Middle plate of a 33 kg robot, 200 a year. Millimetres from its centre, front −y, room to radius 262.

- M6 from below: pillars (±84, ±187), guide rods (±142, ±60). M6 to the body above: (±215, −55), (±110, −70), (±110, 175).
- Wheels 40 wide at (±200, 0) rise to its underside.
- Rubber buffers strike it from below at (±142, 0), up to 240 N.
- Charge contacts, M4: (±30, 192), (±30, 207).
- Trim ring, M4: radius 248, 22° and 65° forward of the x axis, both sides.
- Scanner, M3 from below: (±20, −35), (±20, −75).
- M3 from above: (±60, 14), (±150, 14), (−138, 88), (−12, 88), (±115, 201), (±137, 187).
- Board standoffs, 4.2 holes: x 30 and 110, y 45 and 125.
- Cable ways, 38: (150, 108), (5, 118), (0, 200).

A flat plate joins all these points, so it is laser cut, with the threads tapped afterwards. I choose aluminium 6061-T6, 3 mm thick: this plate sits above the wheels, where steel would add mass without need.

The buffers give the hardest load. 240 N lands midway between two guide rods 120 apart: 240 × 120 / 4 = 7,200 N mm. If only a strip 64 wide carries it, that is 7,200 / (64 × 3² / 6) = 75 MPa, well under the alloy's yield of some 275.

The disc's radius is 258, which leaves 10 beyond the centres of the trim ring's screws. A notch at each side, 62 long and starting 6 inside the wheel, gives the tyre air at the top of its travel.

Light modules screw into M3 threads in the plate. The charge contacts get press nuts, since their screws come from below and are undone for repair. The scanner's holes are plain, because its own base is threaded. The cable ways are round, to take standard grommets.

The model, in build123d:

```python
"""Deck."""

import math
from build123d import *

WALL = 3
SKIRT_Z = 25
WHEEL_W = 40
TRACK = 400
WHEEL_X = (TRACK - WHEEL_W) / 2
BRACKET_X = 170
PLATE_T = 3
STANDOFF = 10
BASE_Z, DECK_Z, FLOOR_Z, SHELF_Z, TOP_Z = SKIRT_Z + WALL, 165, 218, 390, 757
BASE_TOP, DECK_TOP, FLOOR_TOP, SHELF_TOP, TOP_TOP = (z + PLATE_T for z in (BASE_Z, DECK_Z, FLOOR_Z, SHELF_Z, TOP_Z))
DECK_R = 258
TRUNK, SENSOR_WAY, POWER_WAY, WAY_D = (150, 108), (5, 118), (0, 200), 38
LIDAR_Y = -55
CASTER_X = 120
CASTER_Y = 160
SEAT_PILLAR = (45, 0)
ROD_X = 142
ROD_Y = 60
BUMP = 7
BUMP_STOP = (25, 25, 6, 10)
BRACKET_TOP = DECK_Z - BUMP - BUMP_STOP[1]
CONTACT_X = 30
CONTACT_Y = 234
HOLDER_SCREW_YS = (-42, -27)
UNITS = {
    "Motor driver": ((0, -80, BASE_TOP), (84, 66, 32), {"supply": ("top", 32), "bus": ("top", 19), "motor 1": ("top", 6), "encoder 1": ("top", -7), "encoder 2": ("top", -20), "motor 2": ("top", -33),
                                                           "enable": ("back", 20)}),
    "Converter": ((0, -147, BASE_TOP), (56, 56, 24), {"lead": ("top", -20)}),
    "Navigation computer": ((-75, 88, DECK_TOP), (116, 100, 36), {"supply": ("back", 45), "host": ("back", 30), "lan": ("back", 12), "lidar": ("left", -35), "range": ("left", -20)}),
    "Interaction computer": ((0, -72, SHELF_TOP), (120, 100, 36), {"supply": ("back", 45), "gpio": ("back", 20), "lan": ("back", -25), "audio": ("right", 35),
                                                                   "display": ("front", -25), "camera": ("front", 25), "mic": ("front", -45)}),
    "Router": ((-48, 85, SHELF_TOP), (64, 52, 24), {"supply": ("back", 20), "trunk": ("back", 0), "lan": ("back", -20)}),
    "Amplifier": ((-112, 22, SHELF_TOP), (56, 60, 20), {"supply": ("top", 20), "audio": ("top", 7), "speaker 1": ("top", -6), "speaker 2": ("top", -19)}),
}
EAR = 10
BOARDS = {
    "Power board": ((0, 106, BASE_Z + STANDOFF), (80, 124), {"battery": (-22, 50), "motors": (22, 50), "charger": (-31, -33), "dock": (-17, -33), "converter": (-12, -54), "navigation": (8, -54),
                                                            "trunk": (23, -54), "stop": (33, 18), "release": (33, 1), "brake 1": (33, -14), "brake 2": (33, -25), "enable": (-31, -45), "control": (14, -30),
                                                            "pack": (-33, 45)}),
    "Controller board": ((70, 85, DECK_Z + STANDOFF), (90, 90), {"control": (24, 23), "bus": (3, 23), "host": (-20, 23), "sonar 1": (-26, -23), "sonar 2": (-11, -23), "floor 1": (3, -23),
                                                                "floor 2": (15.5, -23), "floor 3": (28, -23), "floor 4": (10, -37), "floor 5": (25, -37), "sonar 3": (22, 37), "sonar 4": (2, 37), "dock": (-20, 37),
                                                                "bumper 1": (-20, -37), "bumper 2": (-6, -37)}),
    "Chest board": ((48, 57, SHELF_Z + STANDOFF), (84, 64), {"trunk": (25, 24), "fan": (10, 25), "router": (-2, 25), "amplifier": (-14, 25), "lamp": (-26, 25), "computer": (2, -24),
                                                            "gpio": (-20, -25), "ring 1": (26, -25), "ring 2": (15, -25), "presence": (31, 0)}),
}
REAR_EYE_R = 248
REAR_EYE_TURNS = (-33, 33)
CLEAR = {3: 3.4, 4: 4.5, 5: 5.5, 6: 6.6}
CLINCH = {4: (5.4, 7.9, 2), 5: (6.4, 8.7, 2)}  # hole, body, height
UP = (0, 0, 1)


def pair(*points):
    return [(side * x, y) for x, y in points for side in (1, -1)]


def four(x, y):
    return pair((x, -y), (x, y))


def round_about(r, angles):
    return [(r * math.cos(math.radians(a)), r * math.sin(math.radians(a))) for a in angles]


def plan_of(places):
    return [(p.position.X, p.position.Y) for p in places]


def above(stands, feet, t=0):
    return [stand * Pos(x, y, t) for stand in stands for x, y in feet]


FLIP = Rot(180, 0, 0)
CASTER_SPOTS = four(CASTER_X, CASTER_Y)
CASTER_SEATS = [Plane((x, y, BASE_TOP), (-math.copysign(y, x), math.copysign(x, y), 0), UP).location for x, y in CASTER_SPOTS]  # each lies along the rim
PILLARS = plan_of(above(CASTER_SEATS, [SEAT_PILLAR]))
POSTS = pair((215, -55), (110, -70), (110, 175))
BUSH_SEATS = [(ROD_X - BRACKET_X, y) for y in (ROD_Y, -ROD_Y)]
EYE_FEET = [(-17, -13), (-17, 13)]
RING_BLOCK_ANGLES, RING_SCREW_R = (-22, -65, -115, -158), 248
RING_SCREWS = round_about(RING_SCREW_R, RING_BLOCK_ANGLES)
WALL_SCREWS = [(-150, 14), (60, 14), (150, 14), (-60, 14)]
LIDAR_HOLES = four(20, 20)
SIDES = [Rot(0, 0, 0), Rot(0, 0, 180)]
HOLDER_SCREWS = [(x, CONTACT_Y + y) for x in (CONTACT_X, -CONTACT_X) for y in HOLDER_SCREW_YS]
MOTOR_BRACKETS = [side * Pos(BRACKET_X, 0, BRACKET_TOP) * FLIP for side in SIDES]
RODS = plan_of(above(MOTOR_BRACKETS, BUSH_SEATS))
REAR_EYE_STANDS = [Rot(0, 0, turn + 90) * Pos(REAR_EYE_R, 0, DECK_TOP) for turn in REAR_EYE_TURNS]


def unit_screws(z):
    return [(x + side * (size[0] + EAR) / 2, y) for (x, y, high), size, _ in UNITS.values() if high == z for side in (1, -1)]


def board_holes(name):
    w, d = BOARDS[name][1]
    return four(w / 2 - 5, d / 2 - 5)


def standoffs(name):
    return [(BOARDS[name][0][0] + x, BOARDS[name][0][1] + y) for x, y in board_holes(name)]


def bosses(places, d, z0, z1, mode=Mode.ADD):
    with Locations(*places), Locations((0, 0, (z0 + z1) / 2)):
        Cylinder(d / 2, abs(z1 - z0), mode=mode)


def holes(places, d, z0=-1, z1=PLATE_T + 1):
    bosses(places, d, z0, z1, Mode.SUBTRACT)


with BuildPart() as p:
    with BuildSketch():
        Circle(DECK_R)
        with Locations(pair((DECK_R, 0))):
            RectangleRounded(2 * (DECK_R - WHEEL_X + 6), 62, 6, mode=Mode.SUBTRACT)
    extrude(amount=PLATE_T)
    holes(PILLARS + RODS + POSTS, CLEAR[6])
    holes(HOLDER_SCREWS, CLINCH[4][0])
    holes(RING_SCREWS, CLEAR[4])
    holes([(x, y + LIDAR_Y) for x, y in LIDAR_HOLES], CLEAR[3])
    holes(unit_screws(DECK_TOP) + WALL_SCREWS + plan_of(above(REAR_EYE_STANDS, EYE_FEET)), 3)
    holes(standoffs("Controller board"), 4.2)
    holes([TRUNK, SENSOR_WAY, POWER_WAY], WAY_D)

result = p.part
```
